Two cherries, 33 mm apart, are stoned in one push by this part, which rides on a hand-driven sleeve. Datum: centre of the sleeve's lower end, z up along the travel.

- Cutting edges at x −33.5, y ±16.5, z 7.
- Fixing: a milled bed on the sleeve at x = −12.5, 23 wide, from z 68 to 91, with a block clamped over it by one M4 screw at z 75, y 0. The bed can be grooved to suit.
- Neither cutting end may turn or slip.
- Each end passes a 14 mm pit hole and then an 8 mm hole in a soft membrane, up to 1 mm off centre, without cutting it.
- Cherries up to 25 mm ride up on the ends and must pull off freely.
- At the bottom of the stroke, stripper wires stand round each end at about z 60, 13 mm apart and open toward the sleeve.
- 115 N on each end, acid juice, food contact.
- 20,000 a year, each for about 20,000 strokes.

Both ends belong to one 5 mm rod, bent to a fork, so neither can turn. The bow that joins the shanks butts into the bed's groove and takes the blow without relying on friction. The shanks are 15 mm apart, which leaves 10 mm between them for the M4 screw.

Stainless 420 is headed and bent while soft, then milled, hardened and ground, so the edges last and the juice does little harm. The crank carries each end 22.4 mm out; 115 N there gives 115 × 22.4/12.3 = 210 MPa, easy for the hardened rod. Its bend starts 25 mm above the edges, and it passes through the stripper's open side.

Each head is 7 mm across, cut by two crossed 2 mm slots into four prongs round a hollow that cups the pit. The edges are only 5.4 to 5.6 across and pass inside the membrane's hole. Behind them the head tapers back into the rod with no barb, so the fruit slides off.

The model, in CadQuery:

```python
"""Punch."""

from math import cos, hypot, radians, sin, tan
import cadquery as cq

REACH, STATION, SHANK_X, SHANK_Y = 33.5, 16.5, 13, 7.5
ROD_D, PUNCH_Z, CRANK_Z, CRANK, CRANK_R = 5, 7, 35, 44, 7
BOW_Z = 78  # the bow that joins the two shanks
PRONG_D, PRONG_TAPER, PRONG_SLOT, PRONG_L = 7, 8, 2, 5.5
EDGE_D, EDGE_LAND, EDGE_BEVEL = 5.4, 0.1, 30  # the prongs' edges stand round a cup for the pit
BEVEL_H = ((PRONG_D - EDGE_D) / 2 - EDGE_LAND) / tan(radians(EDGE_BEVEL))
PRONG_H = BEVEL_H + (PRONG_D - ROD_D) / 2 / tan(radians(PRONG_TAPER))
THROW = hypot(REACH - SHANK_X, STATION - SHANK_Y)


def punch_path():
    """From the prongs to the bow, in the upright plane of the crank."""
    knee = CRANK_Z + THROW / tan(radians(CRANK))
    setback = CRANK_R * tan(radians(CRANK / 2))  # from a corner to the ends of its bend
    dx, dz = setback * sin(radians(CRANK)), setback * cos(radians(CRANK))
    plane = cq.Plane(
        origin=(-REACH, STATION, 0),
        xDir=(REACH - SHANK_X, SHANK_Y - STATION, 0),
        normal=(SHANK_Y - STATION, SHANK_X - REACH, 0),
    )
    return (
        cq.Workplane(plane)
        .moveTo(0, PUNCH_Z + PRONG_H)
        .lineTo(0, CRANK_Z - setback)
        .tangentArcPoint((dx, CRANK_Z + dz), relative=False)
        .lineTo(THROW - dx, knee - dz)
        .tangentArcPoint((THROW, knee + setback), relative=False)
        .lineTo(THROW, BOW_Z)
    )


def prongs():
    """Four prongs, bevelled inside and out, that taper back into the rod and leave the fruit freely."""
    head = (
        cq.Workplane("XZ")
        .polyline([
            (0, EDGE_D / 2),
            (EDGE_D / 2, 0),
            (EDGE_D / 2 + EDGE_LAND, 0),
            (PRONG_D / 2, BEVEL_H),
            (ROD_D / 2, PRONG_H),
            (0, PRONG_H),
        ])
        .close()
        .revolve(360, (0, 0), (0, 1))
    )
    slot = cq.Workplane("XY").box(PRONG_D + 1, PRONG_SLOT, PRONG_L, centered=(True, True, False))
    for turn in (0, 90):
        head = head.cut(slot.rotate((0, 0, 0), (0, 0, 1), turn))
    return head


# One rod makes both punches, so that neither can turn in the clamp.
bow = (
    cq.Workplane("XY", origin=(-SHANK_X, SHANK_Y, BOW_Z))
    .circle(ROD_D / 2)
    .revolve(180, (0, -SHANK_Y), (1, -SHANK_Y))
)

punch = (
    cq.Workplane("XY", origin=(-REACH, STATION, PUNCH_Z + PRONG_H))
    .circle(ROD_D / 2)
    .sweep(punch_path())
    .union(prongs().translate((-REACH, STATION, PUNCH_Z)))
    .mirror("XZ", union=True)
    .union(bow)
)

result = punch
```
